A bench robot stands on a hollow steel plinth that holds air valves and 24 V electronics. Its front wall has a service opening, and this part closes it.

- Opening: 108 x 56 mm, corners R6, in a flat wall 2 mm thick.
- Four M3 threads sit in the wall, about 1 mm below its face, on a rectangle of 120 x 68 mm about the opening's centre.
- The opening's centre is 52 mm above the bench; the wall is flat up to 106 mm.
- The part must keep fingers and dust out and withstand a careless knock. It carries no other load.
- Dry laboratory; opened for service with one hex key.
- Two are needed a year.

The part only has to cover a hole, so a flat sheet does it: 1 mm DC01 steel, laser-cut and powder coated, without a fold. At two a year the laser needs no tool.

The door measures 132 x 80 mm and so laps the opening by 12 mm all round. That puts the screws in the middle of the lap, 6 mm from the door's edge and 6 mm from the opening. Centred 52 mm up, it ends 12 mm above the bench and 14 mm below the end of the flat wall.

The four holes are 3.4 mm, which gives M3 screws 0.2 mm of play each way. The corners are rounded to R4, so they do not catch a sleeve. The sheet weighs about 80 g, and one hand can hold it while the screws go in.

The model, in build123d:

```python
"""Plinth door."""

from build123d import *

CLEAR = {2: 2.4, 3: 3.4, 4: 4.5, 5: 5.5, 6: 6.6, 8: 9}  # clearance holes
DOOR_W = 132
DOOR_H = 80
DOOR_T = 1
DOOR_LAP = 12
DOOR_SCREWS = (DOOR_W - DOOR_LAP, DOOR_H - DOOR_LAP)
CUT = Mode.SUBTRACT

with BuildPart() as door:
    with BuildSketch():
        RectangleRounded(DOOR_W, DOOR_H, 4)
        with GridLocations(*DOOR_SCREWS, 2, 2):
            Circle(CLEAR[3] / 2, mode=CUT)
    extrude(amount=DOOR_T)

result = door.part
```
